This is the moving table of a linear axis, 3,000 a year. x is from its middle, y from the screw's axis, z from the base. It stands on two rail carriages at x ±31.25, y 21.7, top z 55, each 37 long and 30 wide with four M3 threads on 12 x 21.4.

Tool plates need a face at z 64 with six M5, four on 90 x 20 and two at x -5 and 15, and two 5 H7 pin holes at x -15 and 5, all centred on y 21.7. Loads there: 1,850 N down or sideways, 400 N along x.

The driver's head, 49 long, y -17 to -7.4, meets you at z 52.3, with M3 screws at x ±20.5 and 4 mm dowels at ±13.5, y -13. A lifted seal strip, 12.7 wide at y -0.5, passes with its top at z 52. Moulded covers close both ends.

Grease must reach ports at x ±16.75, y 9.7 on the carriages and x -8, y -10.1 on the driver, each separately. A switch flag needs two M4, 56 apart, on the -y side. Clear the profile's top at z 44.

Most of the section runs straight through: the carriage seats, the tunnel for the strip, the rounded shoulder. So the slide has its own 6063-T6 extrusion, sawn to 100 mm to cover both carriages. The tool face, seats and their shoulder are left with stock and milled, since they set the accuracy.

There is 9 mm of metal over the carriages for the tool's four outer M5 threads. The two on the middle line lie over a channel and have 7.2 mm, still 1.4 times their diameter. All six are open below, so no tool screw may reach deeper. The carriages lie against a shoulder at y 6.7, which squares them to each other, and eight sunk M3 screws hold them from above.

Pockets milled from below make room for the lifted strip and the driver's head, 0.5 mm clear at its ends. The pockets' corners have a radius of 1.5 mm, which clears the head's square corners by 0.28 mm. With a radius of 2.2 mm they would touch, as they would lie 2.202 mm from its centre. The pockets stop short of the slide's ends and leave walls that carry the end covers. The strip has 0.3 mm under the roof.

Three nipple seats lead to three closed grease ways. A pressed ball shuts the nut's gallery off from the end nipple it is drilled through, and O-rings squeezed from 1 to 0.75 mm seal the joints. The slide is anodised.

The model, in CadQuery:

```python
"""Slide."""

import math
import cadquery as cq

BREAK = 0.3  # chamfer on edges and at the mouths of holes
PITCH = {1.6: 0.35, 2.5: 0.45, 3: 0.5, 4: 0.7, 5: 0.8}
CLEAR = {1.6: 1.8, 3: 3.4, 4: 4.5}
COUNTERBORE = {1.6: 3.2, 3: 6, 4: 8}
DRILL_POINT, JIG_POINT = 140, 118  # carbide drills on the mill, steel drills in a jig
PROFILE_R = 0.5
BAND_Y = -0.5
RAIL_Y = 21.7
CARRIAGE_X, CARRIAGE_L, CARRIAGE_BLOCK_L, CARRIAGE_W = 31.25, 37, 21, 30
CARRIAGE_TOP = 55
CARRIAGE_M = 3
CARRIAGE_DX = 12
CARRIAGE_DY = 21.4
CARRIAGE_SCREWS = [(s * CARRIAGE_X + i * CARRIAGE_DX / 2, RAIL_Y + k * CARRIAGE_DY / 2) for s in (-1, 1) for i in (-1, 1) for k in (-1, 1)]
SLIDE_L, SLIDE_Y0, SLIDE_Y1, SLIDE_Z0, SLIDE_TOP = 100, -19.6, 39, 44.7, 64
FACE_Y0, FACE_STEP, SLIDE_SHOULDER_Y, SLIDE_SHOULDER_R = 4, 1, -4.5, 32
SKIRT_T, SKIRT_Z = 2, 45.3
CHANNEL_W, CHANNEL_TOP = 8.8, 56.8
SEAT_Y0 = RAIL_Y - CARRIAGE_W / 2  # the carriages' datum shoulder
TUNNEL_Y0, TUNNEL_Y1, TUNNEL_TOP = -7, -3, 52.3  # its sloping wall, from foot to roof
CARRIAGE_SINK = 3.5
LOAD_M, LOAD_DX, LOAD_DY, ROW_PITCH = 5, 90, 20, 10
LOAD_HOLES = [(i * LOAD_DX / 2, RAIL_Y + k * LOAD_DY / 2) for i in (-1, 1) for k in (-1, 1)] + [(i * ROW_PITCH, RAIL_Y) for i in (-0.5, 1.5)]
PIN_D, PIN_DEEP = 5, 3.6
PIN_HOLES = [(i * ROW_PITCH, RAIL_Y) for i in (-1.5, 0.5)]
FLAG_M, FLAG_DX, FLAG_Z, FLAG_THREAD, FLAG_DEEP = 4, 56, 52.3, 6, 8  # for the switch flag
BAND_POCKET_L, HEAD_POCKET_L, HEAD_POCKET_Y, POCKET_R = 84, 50, -17.8, 1.5  # the radius clears the square corners of the driver's head by 0.28
BAND_POCKET_Y, EAR_POCKET_Y, EAR_POCKET_TOP = -7.4, -13.4, 51.5
END_NIPPLE_AT, SIDE_NIPPLE_X, SIDE_NIPPLE_Z = (-7.8, 55.2), -40, 49.5
NIPPLE_H = 1.5
NIPPLE_SINK_D = 7
NIPPLE_SHANK = 5
NIPPLE_SEAT_DEEP = 5
SEAL_BORE, SEAL_CORD, SEAL_SQUEEZED = 3, 1, 0.75  # O-rings
SEAL_D = SEAL_BORE + 2 * SEAL_CORD
WAY_D, WAY_DEEP = 2.5, 4.3  # the slanted bores, and the port from the gallery down to the driver
OIL_X, OIL_Y, OIL_TOP = CARRIAGE_X - (CARRIAGE_L + CARRIAGE_BLOCK_L) / 4, RAIL_Y - 12, 58.2  # over the port on each carriage's inner end cap
OIL_D, OIL_DEEP, END_CAP_GAP = 2, 3.7, 0.1  # that port; the end caps stand back from the steel block
GALLERY_AT, GALLERY_D, GALLERY_L = (-8.4, 55.6), 3, 42  # the nut's way along the slide, drilled from the near nipple's seat
BALL_D = 3.5
BALL_TIGHT = 0.05
BALL_SEAT_DEEP = 9.8
SIDE_BORE_D, SIDE_BORE_FROM, SIDE_BORE_TO = 1.5, (-40.8, 47.6), (-36.5, 55)  # x, z: slants up from the side nipple to the gallery
FEED_X = -8
FEED_Y = -10.1
HEAD_MID = -13
DRIVER_M = 3
DRIVER_DX = 41
DRIVER_THREAD = 6.3
DRIVER_DEEP = 7.5
DRIVER_DOWEL_D = 4
DRIVER_DOWEL_DX = 27
DRIVER_DOWEL_DEEP = 6
COVER_L = 8.7
COVER_NOSE = 3.2
COVER_X = SLIDE_L / 2 - COVER_NOSE
TONGUE_T = 2
TONGUE_X0 = 25
TONGUE_TOP = 53.4
TONGUE_SLOT_W, TONGUE_SLOT_TOP = TONGUE_T + 1, TONGUE_TOP + 0.1
EAR_POCKET_W = COVER_L - COVER_NOSE + 0.3
EAR_POCKET_X = COVER_X - EAR_POCKET_W / 2
COVER_SCREW_AT = (-8.7, 48.5)
COVER_CLEAR = 2.5
COVER_SINK_D = 5
COVER_SINK = 2


def drop(radius, run):
    """How far a rounded shoulder falls over that run."""
    return radius - math.sqrt(radius**2 - run**2)


def face_at(point, normal):
    """A place on a face, with z pointing out of the metal."""
    return cq.Location(cq.Plane(origin=point, normal=normal))


def bore(d, depth, mouth=0.0, point=0):
    """The room of a hole that goes down from z = 0, with a chamfer at its mouth and a drill's point of that angle."""
    tip = d / 2 / math.tan(math.radians(point / 2)) if point else 0
    rim = [(d / 2 + mouth, 0), (d / 2, -mouth)] if mouth else [(d / 2, 0)]
    profile = cq.Workplane("XZ").polyline([(0, 0), *rim, (d / 2, -depth), (0, -depth - tip)]).close()
    return profile.revolve(360, (0, 0, 0), (0, 1, 0)).val()


def slanted(start, end, d):
    """The room of a hole that is drilled from start to end."""
    return bore(d, (end - start).Length, point=JIG_POINT).moved(face_at(start, start - end))


def cut_holes(part, places, *rooms):
    """Takes these rooms out of the part that is being built, at each place."""
    for room in rooms:
        for place in places:
            part = part.cut(room.moved(place))
    return part


def tapped(m, thread, depth):
    """A blind tapped hole: the thread at its major diameter, and the core drill under it."""
    return bore(m, thread, BREAK), bore(m - PITCH[m], depth, point=DRILL_POINT)


def slide_section():
    """The extruded section."""
    deck, seat = SLIDE_TOP - FACE_STEP, CARRIAGE_TOP
    side_top, skirt = deck - drop(SLIDE_SHOULDER_R, SLIDE_SHOULDER_Y - SLIDE_Y0), SLIDE_Y1 - SKIRT_T
    section = cq.Workplane("YZ", origin=(-SLIDE_L / 2, 0, 0)).moveTo(SLIDE_Y0, side_top)
    for y, z in [(SLIDE_Y0, SLIDE_Z0), (TUNNEL_Y0, SLIDE_Z0), (TUNNEL_Y1, TUNNEL_TOP), (SEAT_Y0, TUNNEL_TOP), (SEAT_Y0, seat),
                 (RAIL_Y - CHANNEL_W / 2, seat), (RAIL_Y - CHANNEL_W / 2, CHANNEL_TOP), (RAIL_Y + CHANNEL_W / 2, CHANNEL_TOP), (RAIL_Y + CHANNEL_W / 2, seat),
                 (skirt, seat), (skirt, SKIRT_Z), (SLIDE_Y1, SKIRT_Z), (SLIDE_Y1, SLIDE_TOP), (FACE_Y0, SLIDE_TOP), (FACE_Y0, deck), (SLIDE_SHOULDER_Y, deck)]:
        section = section.lineTo(y, z)
    return section.tangentArcPoint((SLIDE_Y0, side_top), relative=False).close()


def side_bore():
    """Where the side nipple's slanted bore starts and ends."""
    (x0, z0), (x1, z1) = SIDE_BORE_FROM, SIDE_BORE_TO
    return cq.Vector(x0, SLIDE_Y0, z0), cq.Vector(x1, GALLERY_AT[0], z1)


def carriage_bore(s):
    """The same for the bore from the middle of the nipple's seat at that end to its carriage's port."""
    return cq.Vector(s * (SLIDE_L - NIPPLE_H - NIPPLE_SEAT_DEEP) / 2, *END_NIPPLE_AT), cq.Vector(s * OIL_X, OIL_Y, OIL_TOP)


end, under, side = SLIDE_L / 2, (0, 0, -1), (0, -1, 0)
nipple_seat = bore(NIPPLE_SINK_D, NIPPLE_H), bore(NIPPLE_SHANK, NIPPLE_SEAT_DEEP)
pockets = [(0, BAND_POCKET_L, BAND_POCKET_Y, TUNNEL_TOP), (0, HEAD_POCKET_L, HEAD_POCKET_Y, TUNNEL_TOP),
           *[(s * EAR_POCKET_X, EAR_POCKET_W, EAR_POCKET_Y, EAR_POCKET_TOP) for s in (-1, 1)]]
slide = (
    slide_section()
    .extrude(SLIDE_L)
    .edges("|X")
    .filter(lambda e: e.Center().y < SLIDE_Y0 + 1 or e.Center().z < SKIRT_Z + 1)
    .fillet(PROFILE_R)
)
# tool face
slide = cut_holes(slide, [cq.Location((*at, SLIDE_TOP)) for at in CARRIAGE_SCREWS],
                  bore(COUNTERBORE[CARRIAGE_M], CARRIAGE_SINK), bore(CLEAR[CARRIAGE_M], SLIDE_TOP - CARRIAGE_TOP))
slide = cut_holes(slide, [cq.Location((*at, SLIDE_TOP)) for at in LOAD_HOLES], bore(LOAD_M, SLIDE_TOP - CARRIAGE_TOP, BREAK))
slide = cut_holes(slide, [cq.Location((*at, SLIDE_TOP)) for at in PIN_HOLES], bore(PIN_D, PIN_DEEP, BREAK))
# underside: room for the lifted band, the driver's head, and the covers' ears and tongues
for x, length, y, roof in pockets:
    slide = slide.cut(
        cq.Workplane("XY", origin=(x, y, SLIDE_Z0))
        .box(length, POCKET_R - y, roof - SLIDE_Z0, centered=(True, False, False))
        .edges("|Z")
        .fillet(POCKET_R)
    )
slide = slide.cut(
    cq.Workplane("XY", origin=(0, 0, TUNNEL_TOP))
    .pushPoints([(s * (TONGUE_X0 + COVER_X) / 2, BAND_Y) for s in (-1, 1)])
    .slot2D(COVER_X - TONGUE_X0 + TONGUE_SLOT_W, TONGUE_SLOT_W)
    .extrude(TONGUE_SLOT_TOP - TUNNEL_TOP)
)
slide = cut_holes(slide, [face_at((s * DRIVER_DX / 2, HEAD_MID, TUNNEL_TOP), under) for s in (-1, 1)], *tapped(DRIVER_M, DRIVER_THREAD, DRIVER_DEEP))
slide = cut_holes(slide, [face_at((s * DRIVER_DOWEL_DX / 2, HEAD_MID, TUNNEL_TOP), under) for s in (-1, 1)],
                  bore(DRIVER_DOWEL_D, DRIVER_DOWEL_DEEP, BREAK, DRILL_POINT))
# grease ways to the carriages
slide = cut_holes(slide, [face_at((SIDE_NIPPLE_X, SLIDE_Y0, SIDE_NIPPLE_Z), side), *[face_at((s * end, *END_NIPPLE_AT), (s, 0, 0)) for s in (-1, 1)]],
                  *nipple_seat)
for s in (-1, 1):
    slide = slide.cut(slanted(*carriage_bore(s), WAY_D))
slide = cut_holes(slide, [face_at((s * OIL_X, OIL_Y, CARRIAGE_TOP), under) for s in (-1, 1)],
                  bore(SEAL_D, SEAL_SQUEEZED - END_CAP_GAP), bore(OIL_D, OIL_DEEP, point=DRILL_POINT))
# and to the ball nut
slide = slide.cut(slanted(*side_bore(), SIDE_BORE_D))
slide = cut_holes(slide, [face_at((-end, *GALLERY_AT), (-1, 0, 0))],
                  bore(BALL_D - BALL_TIGHT, BALL_SEAT_DEEP, point=JIG_POINT), bore(GALLERY_D, GALLERY_L, point=JIG_POINT))
slide = cut_holes(slide, [face_at((FEED_X, FEED_Y, TUNNEL_TOP), under)], bore(SEAL_D, SEAL_SQUEEZED), bore(WAY_D, WAY_DEEP, point=DRILL_POINT))
# cover screws and flag holes
slide = cut_holes(slide, [face_at((s * end, *COVER_SCREW_AT), (s, 0, 0)) for s in (-1, 1)],
                  bore(COVER_SINK_D, COVER_SINK), bore(COVER_CLEAR, COVER_NOSE + 1))
slide = cut_holes(slide, [face_at((s * FLAG_DX / 2, SLIDE_Y0, FLAG_Z), side) for s in (-1, 1)], *tapped(FLAG_M, FLAG_THREAD, FLAG_DEEP))

result = slide
```
